When a table leaf is pulled out, a 20 mm roller on its lift frame must be stopped and then allowed to rise against the stop. Measure x outward from the roller's stopped face, and height from the steel plate below. The roller's axis climbs from 46.5 to 67.8 mm while it presses on a 6 mm rubber pad, 24 × 35 mm, that this part carries. The plate has two M6 tapped holes at x = 29 and 99 mm. Looking outward, the roller reaches from 12 mm left of the hole line to 53 mm right of it. A moving steel angle passes 24 mm to the right of the hole line, and a cross tube comes in over the part to x = 93 mm, 31 mm up. The stowed leaf's glass lies over the part from x = 9 mm outward, 74.7 mm up. The push is up to 90 N, and the stopping point must be adjustable by a few millimetres. We build 1,200 a year for indoor use.

A flange 71 mm high faces the roller, so the pad at its top covers the whole climb, and the stowed glass lies 3.7 mm above it. Pushed at that height, a flange standing on its own bend would flex, so an upright gusset on the right-hand side ties it to the foot. The gusset's outer face is 20 mm from the screw line, 4 mm clear of the moving angle. It slopes down to 18 mm high, which lets the cross tube pass above.

All three faces come from one 3 mm S235 blank, laser-cut and folded twice with a 3 mm inside radius, then zinc-plated. The corner where the bends would meet is left open. The foot is 30 mm wide and 112 mm long. Its two slots, 12 × 6.6 mm, let the part slide 3 mm either way on its M6 screws to set the roller's play.

CAD program (FreeCAD, mm):

```python
"""Stopper right."""

import math

import FreeCAD as App
import Part
from FreeCAD import Vector

PAD_W = 24
PAD_T = 6
BEARER_W = 120
LEG_X = 550
LINK_W = 18
LIFT_X = 467
M6_HOLE = 6.6
M6_SLOT = 12
ROLLER_D = 20
BUFFER_PLAY = 0.2
BRIDGE_X = LIFT_X + LINK_W / 2
STOPPER_X = BRIDGE_X + ROLLER_D / 2 + BUFFER_PLAY + PAD_T
STOPPER_T, STOPPER_H, STOPPER_FOOT = 3, 71, 30
STOPPER_W = LEG_X + BEARER_W / 2 - STOPPER_X
STOPPER_TIP, STOPPER_ROOT, STOPPER_HEEL, STOPPER_SCREW_IN = 10, 45, 18, 20
STOPPER_SCREWS = [LEG_X + x - STOPPER_X for x in (-35, 35)]


def fold(origin, up, t, width):
    """The profile of a flange in sheet t thick, with a right-angle bend with an inside radius of t."""
    bend = 2 * t
    s = math.sqrt(0.5)

    def point(y, h):
        return origin + Vector(0, y, 0) + Vector(up.x * h, up.y * h, up.z * h)

    return Part.Face(Part.Wire([
        Part.LineSegment(point(-width, 0), point(-bend, 0)).toShape(),
        Part.Arc(point(-bend, 0), point(-bend + bend * s, bend - bend * s), point(0, bend)).toShape(),
        Part.LineSegment(point(0, bend), point(-t, bend)).toShape(),
        Part.Arc(point(-t, bend), point(-bend + t * s, bend - t * s), point(-bend, t)).toShape(),
        Part.LineSegment(point(-bend, t), point(-width, t)).toShape(),
        Part.LineSegment(point(-width, t), point(-width, 0)).toShape(),
    ]))


def make_slot(x, y, length, width, height):
    """A slot along X, centred on x and y, standing on the XY plane."""
    r = width / 2
    c = length / 2 - r
    return Part.Face(Part.Wire([
        Part.LineSegment(Vector(x - c, y - r, 0), Vector(x + c, y - r, 0)).toShape(),
        Part.Arc(Vector(x + c, y - r, 0), Vector(x + c + r, y, 0), Vector(x + c, y + r, 0)).toShape(),
        Part.LineSegment(Vector(x + c, y + r, 0), Vector(x - c, y + r, 0)).toShape(),
        Part.Arc(Vector(x - c, y + r, 0), Vector(x - c - r, y, 0), Vector(x - c, y - r, 0)).toShape(),
    ])).extrude(Vector(0, 0, height))


def make_stopper_left():
    """A gusset with a foot, and an upright flange for the pad that stops the roller. Origin: the corner of their outer faces, level with the plate's top and 6.2 mm outward of the roller's stopped face."""
    bend = 2 * STOPPER_T
    outline = [(bend, bend), (STOPPER_W, bend), (STOPPER_W, STOPPER_HEEL), (STOPPER_ROOT, STOPPER_HEEL),
               (STOPPER_TIP, STOPPER_H), (bend, STOPPER_H), (bend, bend)]
    gusset = Part.Face(Part.makePolygon([Vector(x, 0, z) for x, z in outline])).extrude(Vector(0, -STOPPER_T, 0))
    corners = [
        e for e in gusset.Edges
        if e.BoundBox.YLength > STOPPER_T / 2 and min(e.CenterOfMass.x, e.CenterOfMass.z) > bend + 1
    ]
    gusset = gusset.makeFillet(2, corners)
    foot = fold(Vector(bend, 0, 0), Vector(0, 0, 1), STOPPER_T, STOPPER_FOOT).extrude(Vector(STOPPER_W - bend, 0, 0))
    for x in STOPPER_SCREWS:
        foot = foot.cut(make_slot(x, -STOPPER_SCREW_IN, M6_SLOT, M6_HOLE, STOPPER_T))  # sets the roller's play
    flange = fold(Vector(0, 0, bend), Vector(1, 0, 0), STOPPER_T, bend + PAD_W).extrude(Vector(0, 0, STOPPER_H - bend))
    return gusset.multiFuse([foot, flange]).removeSplitter()


result = make_stopper_left().mirror(Vector(0, 0, 0), Vector(0, 1, 0))
Part.show(result)
```
